One gearmotor drives a pallet shuttle along its storage channel through a pair of spur gears. A single part has to hold the motor and the shaft that it drives. Distances are from that shaft's axis.

- Shaft bearing: 6006, 30 x 55 x 13 mm.
- Gearmotor axis: 68.75 mm away, level with the shaft. Its face is 90 mm across, with a 50 mm pilot and four M6 threads on a 70 mm circle.
- The gears' teeth start 26 mm in front of that face, on the side away from the motor.
- Support: an 8 mm steel wall, 35.75 mm away on the side opposite the motor. It can be cut to suit, but may stand 1 mm out after welding.
- Floor 49 mm below.
- Tooth force up to 2.4 kN in both directions; the motor weighs 7 kg and reaches 280 mm out.

Gear backlash depends on the 68.75 mm between shaft and motor, so both seats belong in one plate and are bored in one set-up. The frame's welding error then cannot reach the gears.

The plate is laser cut from 15 mm S355. It fits in the 26 mm before the teeth and takes the 13 mm bearing with a 2 mm shoulder behind. The bearing's seat is 0.02 mm tight. The gearbox centres in a 50 mm hole, and its four screws are countersunk from the gear side.

At 88 mm high, the plate stays 5 mm off the floor. Its foot ends 34.25 mm from the shaft, 1.5 mm short of the wall, so a picked shim can take up an error either way. A 30 mm tongue enters the wall and locates the plate. Two M8 threads in the foot's edge, 70 mm apart, draw it up against the tilting force of teeth and motor.

The part in FreeCAD (millimetres):

```python
"""Channel motor plate, drawn lying flat. The origin is on the shaft's axis, at half the plate's thickness; the wall is toward +X, the floor toward -Y and the motor toward +Z."""

import math
import FreeCAD as App
import Part
from FreeCAD import Vector

SIDES = (-1, 1)
METRIC = {3: (0.5, 3.4, 5.5, 2.5), 4: (0.7, 4.5, 7, 3), 5: (0.8, 5.5, 8.5, 4), 6: (1, 6.6, 10, 5), 8: (1.25, 9, 13, 6), 12: (1.75, 13.5, 18, 10)}
SUNK_HEAD = 2.24  # ISO 10642 head, in diameters
SHAFT_BEARING = (30, 55, 13, 38)
BORE_TIGHT = 0.02
MODULE = 2.5
GEAR_Z = 36
PINION_Z = 19
MESH = MODULE * (GEAR_Z + PINION_Z) / 2
BLOCK_T = 15
BLOCK_REACH = 35.75
BLOCK_HALF = 44
BLOCK_SCREW = 35
TENON = (6.5, 30)
BLOCK_SHIM = 1.5
FOOT_TAP = 14
SEAT_LEAD_IN = 0.4
BLOCK_FOOT = BLOCK_REACH - BLOCK_SHIM
MOTOR_NOSE = 44
MOTOR_PILOT = 50
MOTOR_PCD = 70
UP, DOWN = Vector(0, 0, 1), Vector(0, 0, -1)


def polar(d, count, start=0.0):
    """Points on a bolt circle."""
    return [Vector(d / 2 * math.cos(a), d / 2 * math.sin(a), 0) for a in (math.radians(start + 360 * k / count) for k in range(count))]


def clear(d):
    return METRIC[d][1]


def drilled(plate, d, depth, points, direction):
    return plate.cut([Part.makeCylinder(d / 2, depth, p, direction) for p in points])


def tapped(plate, d, depth, points, direction):
    """Blind threads; the drill goes two pitches deeper."""
    pitch = METRIC[d][0]
    plate = drilled(plate, d, depth, points, direction)
    return drilled(plate, d - pitch, depth + 2 * pitch, points, direction)


def countersunk(plate, d, depth, points, direction):
    hole_r, head_r = clear(d) / 2, SUNK_HEAD * d / 2
    plate = drilled(plate, clear(d), depth, points, direction)
    # 90 degree head: as deep as it is wider than the hole
    return plate.cut([Part.makeCone(head_r, hole_r, head_r - hole_r, p, direction) for p in points])


MOTOR_BOLTS, FOOT_TAPS = polar(MOTOR_PCD, 4, 45), [Vector(0, s * BLOCK_SCREW, 0) for s in SIDES]


def lead_in(plate, seat, z):
    """Chamfers the mouth of a seat at height z."""
    edges = [e for e in plate.Edges
             if isinstance(e.Curve, Part.Circle)
             and abs(e.Curve.Radius - seat / 2) < 0.1
             and abs(e.Curve.Center.z - z) < 0.01]
    return plate.makeChamfer(SEAT_LEAD_IN, edges)


foot = BLOCK_FOOT
nose = MESH + MOTOR_NOSE
r = 25
bearing = SHAFT_BEARING
motor_at = -MESH

half = BLOCK_HALF
top = BLOCK_T / 2
bottom = -BLOCK_T / 2

plate = Part.makeBox(nose + foot, 2 * half, BLOCK_T, Vector(-nose, -half, bottom))
corners = [e for e in plate.Edges
           if abs(e.CenterOfMass.x + nose) < 0.01 and abs(e.Length - BLOCK_T) < 0.01]
plate = plate.makeFillet(r, corners)

# The tenon starts inside the plate
tenon = Part.makeBox(TENON[0] + 1, TENON[1], BLOCK_T, Vector(foot - 1, -TENON[1] / 2, bottom))
plate = plate.fuse(tenon).removeSplitter()

plate = drilled(plate, bearing[1] - 6, BLOCK_T, [Vector(0, 0, bottom)], UP)
plate = drilled(plate, MOTOR_PILOT, BLOCK_T, [Vector(motor_at, 0, bottom)], UP)

plate = drilled(plate, bearing[1] - BORE_TIGHT, bearing[2], [Vector(0, 0, top)], DOWN)
plate = lead_in(plate, bearing[1], top)
plate = countersunk(plate, 6, BLOCK_T, [Vector(motor_at, 0, bottom) + p for p in MOTOR_BOLTS], UP)
plate = tapped(plate, 8, FOOT_TAP, [Vector(foot, 0, 0) + p for p in FOOT_TAPS], Vector(-1, 0, 0))

result = plate
Part.show(result)
```
